An electrician opens the terminal box on a coolant pump to connect it or change its voltage. This part closes the box. Sizes are from the joint with the box and the centre of its mouth.
- Box: 93 mm square with 7 mm corners, and M4 threads 11 mm deep on a 79 mm square.
- Gasket: rubber, 1.5 mm thick, 92.5 mm square outside with an 84 mm window, to be squeezed to 1.2 mm.
- Inside: supply leads at up to 460 V loop as far as 11.5 mm above the joint and mustn't be pinched. Exposed metal has to be earthed through the screws.
- The joint stands upright, 101 mm from the pump's axis. Nothing may lie more than 150 mm from that axis.
- Coolant splashes, IP54.
- Quantity: 6,000 a year.

The gasket needs even pressure from only four screws, for years. Plastic would creep under their heads, so I die-cast the cover in A380 and paint it. Lock washers under the heads bite through the paint and earth it.

The hollow is 15.5 mm deep, which leaves 4 mm over the leads. With a 2.5 mm top the cover is 18 mm high, and its corners reach about 128 mm from the pump's axis.

The walls are 2.5 mm thick as well, too narrow for the gasket. So a rim 5 mm high widens the foot to 93 mm and gives a sealing face of (93 - 84) / 2 = 4.5 mm.

The screws are sunk to seats 5 mm above the joint. A 16 mm screw then reaches 16 - 0.9 - 5 - 1.2 = 8.9 mm into the box's thread; from the top face it would have to be 13 mm longer. All walls have draft toward the open side, so the die needs no slides.

CAD program (FreeCAD, mm):

```python
"""Box cover."""

import math
import FreeCAD as App
import Part
from FreeCAD import Vector

M4_CLEAR = 4.5
CAST_DRAFT = 2
BOX_SIDE = 93
BOX_CORNER = 7
BOX_WALL = 3
COVER_H, COVER_RIM, COVER_SIDE, COVER_EDGE, COVER_PITCH, COVER_SEAT = 18, 5, 89, 4, 79, 5


def corners(pitch):
    return [Vector(x * pitch / 2, y * pitch / 2, 0) for x, y in ((1, 1), (-1, 1), (-1, -1), (1, -1))]


def lean(height, angle):
    return height * math.tan(math.radians(angle))


def edges_at(shape, z):
    """Edges that lie level at height z."""
    return [e for e in shape.Edges if abs(e.CenterOfMass.z - z) < 0.01]


def rounded_square(side, corner, z):
    """Wire of a square with rounded corners, centred on the z axis."""
    arcs = [
        Part.makeCircle(corner, p + Vector(0, 0, z), Vector(0, 0, 1), 90 * i, 90 * i + 90)
        for i, p in enumerate(corners(side - 2 * corner))
    ]
    edges = []
    for arc, following in zip(arcs, arcs[1:] + arcs[:1]):
        start = arc.valueAt(arc.LastParameter)
        end = following.valueAt(following.FirstParameter)
        edges += [arc, Part.makeLine(start, end)]
    return Part.Wire(edges)


def frustum(z, height, side, taper, corner):
    """Feature: a rounded square that narrows from z over the height, up or down."""
    wide = rounded_square(side, corner, z)
    narrow = rounded_square(side - 2 * lean(abs(height), taper), corner, z + height)
    return Part.makeLoft([wide, narrow], True, True)


def box_room(z, depth, side, taper, boss):
    """Inside of the box or its cover, from the mouth at z, less the four screw bosses."""
    room = frustum(z, depth, side - 2 * BOX_WALL, taper, BOX_CORNER)
    growth = lean(abs(depth), CAST_DRAFT)
    post = Part.makeLoft([
        rounded_square(4 * boss, boss, z),
        rounded_square(4 * boss + 2 * growth, boss + growth, z + depth),
    ], True, True)
    room = room.cut([post.translated(p) for p in corners(COVER_PITCH + 2 * boss)])
    return room.makeFillet(1.5, edges_at(room, z + depth))


ear = Part.makeCone(BOX_CORNER - 0.3, BOX_CORNER - 0.6, COVER_H)
ear = ear.makeFillet(1, edges_at(ear, COVER_H))

cover = frustum(0, COVER_RIM, BOX_SIDE, CAST_DRAFT, BOX_CORNER)
cover = cover.fuse(frustum(0, COVER_H, COVER_SIDE, 2 * CAST_DRAFT, BOX_CORNER)).removeSplitter()
cover = cover.makeFillet(COVER_EDGE, edges_at(cover, COVER_H))
cover = cover.multiFuse([ear.translated(p) for p in corners(COVER_PITCH)]).removeSplitter()
cover = cover.cut(box_room(0, COVER_H - BOX_WALL + 0.5, COVER_SIDE + 1, 2 * CAST_DRAFT, BOX_CORNER - 0.5))
for p in corners(COVER_PITCH):  # sunk screws
    cover = cover.cut(Part.makeCone(M4_CLEAR / 2, M4_CLEAR / 2 + 0.3, COVER_SEAT, p))
    cover = cover.cut(Part.makeCone(4.3, 4.8, COVER_H - COVER_SEAT, p + Vector(0, 0, COVER_SEAT)))

result = cover.removeSplitter()
Part.show(result)
```
